- Clamps a toothed belt to a slide, so that the motor can pull the slide along. Two slides in each machine: 1,200 a year.
- Belt: GT2, 2 mm pitch, 6 mm wide, with a 0.65 mm back and 0.75 mm teeth. Its back lies against a flat steel tab 3 mm thick and 20 mm wide; this part presses from the toothed side.
- Datum: the belt's middle line on the tab's face.
- Two M3 x 8 screws come through the tab, 8 mm apart, 7 mm below the datum.
- The returning run of the belt passes 12 mm from the tab's face. A plate lies 7.5 mm above the datum.
- Peak pull 70 N, in both directions, without slip.
- The belt is an endless loop and must go in from the side.

Friction alone would be a poor way to hold 70 N on a small rubber belt, so the jaw grips the teeth. Seven grooves at 2 mm pitch share the pull at 10 N each.

The block is 16 x 15 x 5 mm, sawn from S235 flat bar, milled and zinc plated. The upper half of its face is cut back by 0.5 mm. The belt's back is 0.65 mm, so the lands between the grooves bite 0.15 mm into it when the lower half meets the tab. The squeeze is therefore set by the part and not by the fitter's hand. The grooves are 1.5 mm wide, the width of a small end mill, and 1.4 mm deep from the face, which just takes back and tooth.

The M3 threads run through the full 5 mm, and an 8 mm screw through the 3 mm tab fills them. The jaw ends 4 mm above the belt's middle, 3.5 mm short of the plate.

CAD program (build123d, mm):

```python
"""Belt jaw. Origin on the face that lies on the tab, at its heel."""

from build123d import *

BELT_PITCH = 2
BELT_BACK = 0.65
BELT_TOOTH = 0.75
JAW_L, JAW_H, JAW_T, JAW_LEDGE, JAW_PITCH, JAW_HOLE, JAW_BITE = 16, 15, 5, 7.5, 8, 4, 0.15
JAW_GROOVES = 7
JAW_GROOVE_W = 1.5
JAW_STEP, JAW_FLOOR = BELT_BACK - JAW_BITE, BELT_BACK + BELT_TOOTH

with BuildPart() as jaw:
    Box(JAW_L, JAW_H, JAW_T, align=(Align.CENTER, Align.MIN, Align.MAX))
    with Locations((0, JAW_H, 0)):
        Box(JAW_L, JAW_LEDGE, JAW_STEP, align=(Align.CENTER, Align.MAX, Align.MAX), mode=Mode.SUBTRACT)
    with BuildSketch():  # grooves for the GT2 teeth
        with Locations((0, JAW_H)):
            with GridLocations(BELT_PITCH, 0, JAW_GROOVES, 1):
                SlotCenterToCenter(2 * JAW_LEDGE, JAW_GROOVE_W, rotation=90)
    extrude(amount=-JAW_FLOOR, mode=Mode.SUBTRACT)
    with Locations(*[(side * JAW_PITCH / 2, JAW_HOLE) for side in (-1, 1)]):  # M3
        Hole(3 / 2)

result = jaw.part
```
